A robot hand's thumb has two root joints at right angles. This part carries the second on the fork of the first. Origin on the first joint's axis, z along it toward the second joint.
- First joint: the fork's outer face is at y 13.8 and spans x ±9.6, z ±11, with screw holes at x ±7.9, z ±7.9 and a 4 mm pilot hole at z -1. Its cable leaves near z -7. The joint's housing and fork reach up to z 11, and the housing swings beneath from -51° to 22° about z.
- Second joint: servo base face at z 17, centred on the axis, spanning x ±11, y ±9.6. M1.6 threads at x ±7.9, y ±7.9; 3.94 mm pilot at x 1; cable socket at x 7.1, y 0.
- The cable, 1.9 mm thick with its plug fitted last, must be led between the two.
- Bending of 3.5 N m for seconds.
- One per hand, 150 a year.

The servo has to stand over the first joint, so the part is an L: a plate on the fork's face and a shelf across the top. The shelf's underside is at z 11.3, 0.3 mm above the moving joint. It is 5.7 mm thick, enough for the servo's pilot recess and for counterbores with 2.4 mm under the heads.

The plate is 3.7 mm thick. The cable lies in a groove 2.8 mm deep on its inner side, closed by the fork, and climbs through a 3.2 mm channel in the shelf to the socket. The channel is open at the top for 7 mm, from the servo's edge at y 9.6 to y 16.6, so the wire shows there; a dab of silicone over the laid cable keeps it down.

The plate is weakest at the upper fork screws, where groove and threads leave 22 - 5.8 - 3.2 = 13 mm of full thickness: 3,500/(13 × 3.7²/6) = 118 MPa. That is comfortable in 7075. With only 150 a year and every face square to the others, milling from solid is the plain choice.

The part in build123d (millimetres):

```python
"""Thumb bracket."""

from math import atan2, degrees, dist
from build123d import *

def heading(a, b):
    return degrees(atan2(b[1] - a[1], b[0] - a[0]))


LINK = 38.8
THUMB_FORWARD = 42
HALF, REACH, SIDE = 9.6, 25, 11
BOLT, GRIP = 7.9, 2.4
PILOT_D, PILOT_H, PILOT_Z = 4, 0.8, -1
FIT = 0.03
LEAD_IN = 0.3
WINDOW_LOW = -8.8
WINDOW_HIGH = -5.4
REAM_ROOM = 0.55
FORK = LINK - REACH
FORK_BEVEL = 1
NOTCH_D = 3.4
UPRIGHT_T, THUMB_PLATE_T, CHANNEL_W = 5.7, 3.7, 2.6
CLEAR = {1.6: 1.8, 2: 2.2, 2.5: 2.7, 3: 3.4}
X, Y, Z = Vector(1, 0, 0), Vector(0, 1, 0), Vector(0, 0, 1)
CUT = Mode.SUBTRACT
ON_END = (Align.CENTER, Align.CENTER, Align.MIN)
CORNERS = [(a * BOLT, b * BOLT) for b in (1, -1) for a in (1, -1)]


def frame(origin, y, z):
    return Plane(origin=origin, x_dir=Vector(y).cross(Vector(z)), z_dir=z).location


def at(place, *point):
    return (place * Pos(*point)).position


def way(place, direction):
    return at(place, *direction) - place.position


def facing(point, direction):
    return Plane(origin=point, z_dir=direction).location


def prism(sketch, axis, start, end, mode=Mode.ADD):
    """Extrudes a sketch drawn in (y, z), (x, z) or (x, y) along X, Y or Z."""
    plane, direction = {"X": (Plane.YZ, X), "Y": (Plane.XZ, Y), "Z": (Plane.XY, Z)}[axis]
    extrude(Pos(direction * start) * plane.location * sketch, amount=end - start, dir=direction, mode=mode)


def rectangle(u0, u1, v0, v1, radius=0, bevel=0):
    with BuildSketch() as s:
        with Locations(((u0 + u1) / 2, (v0 + v1) / 2)):
            Rectangle(u1 - u0, v1 - v0)
        if radius:
            fillet(s.vertices(), radius)
        if bevel:
            chamfer(s.vertices(), bevel)
    return s.sketch


def track(width, *points):
    with BuildSketch() as s:
        for a, b in zip(points, points[1:]):
            with Locations(((a[0] + b[0]) / 2, (a[1] + b[1]) / 2)):
                SlotCenterToCenter(dist(a, b), width, rotation=heading(a, b))
    return s.sketch


def block(x0, x1, y0, y1, z0, z1, mode=Mode.ADD):
    prism(rectangle(x0, x1, y0, y1), "Z", z0, z1, mode)


def boss(point, direction, d, length, mode=Mode.ADD):
    with Locations(facing(point, direction)):
        Cylinder(d / 2, length, align=ON_END, mode=mode)


def bore(point, direction, d, depth, lead_in=0):
    boss(point, direction, d, depth, CUT)
    if lead_in:
        with Locations(facing(point, direction)):
            Cone(d / 2 + lead_in, d / 2 - lead_in, 2 * lead_in, align=ON_END, mode=CUT)


def reamed(point, direction, d, depth, lead_in=0):
    """A blind seat, drilled a little deeper for the reamer."""
    bore(point, direction, d, depth, lead_in)
    bore(point, direction, d - 0.2, depth + REAM_ROOM)


def pilot(point, direction):
    with Locations(facing(point, direction)):
        Cylinder((PILOT_D - 2 * FIT) / 2, PILOT_H, align=ON_END)


def fork_seat(place, depth):
    """Where a fork is screwed on: four threads and the pilot."""
    pilot(at(place, 0, FORK, PILOT_Z), way(place, -Y))
    for x, z in CORNERS:
        bore(at(place, x, FORK, z), way(place, Y), 1.6, depth)


def module_seat(place, reach):
    """Where a module's base is screwed on: four counterbores and the pilot's recess."""
    reamed(at(place, 0, -REACH, PILOT_Z), way(place, -Y), PILOT_D, PILOT_H + 0.2, LEAD_IN)
    for x, z in CORNERS:
        bore(at(place, x, -REACH, z), way(place, -Y), CLEAR[1.6], GRIP)
        bore(at(place, x, -REACH - GRIP, z), way(place, -Y), NOTCH_D - 0.2, reach)


OPPOSITION = frame((0, 0, THUMB_FORWARD), Z, -X)
PLUG_Z = (WINDOW_LOW + WINDOW_HIGH) / 2

base, outer = THUMB_FORWARD - REACH, FORK + THUMB_PLATE_T
with BuildPart() as p:
    prism(rectangle(-SIDE, SIDE, -HALF - 0.8, outer, bevel=FORK_BEVEL), "Z", -SIDE, base)
    block(-SIDE, SIDE, -REACH, FORK, -SIDE, base - UPRIGHT_T, CUT)
    fork_seat(Location(), THUMB_PLATE_T)
    module_seat(OPPOSITION, UPRIGHT_T - GRIP)
    prism(track(5.8, (0, -7.3), (5.2, -3.5), (5.2, 1), (3.4, 8.3)), "Y", FORK, outer - 0.9, CUT)  # cable way
    prism(track(CHANNEL_W + 0.6, (4.4, FORK + 1.2), (4.4, 6), (-PLUG_Z, 1)), "Z", base - UPRIGHT_T - 4, base, CUT)
    prism(track(4.4, (-PLUG_Z, -1.5), (-PLUG_Z, 1.5)), "Z", base - UPRIGHT_T, base, CUT)

result = p.part
```
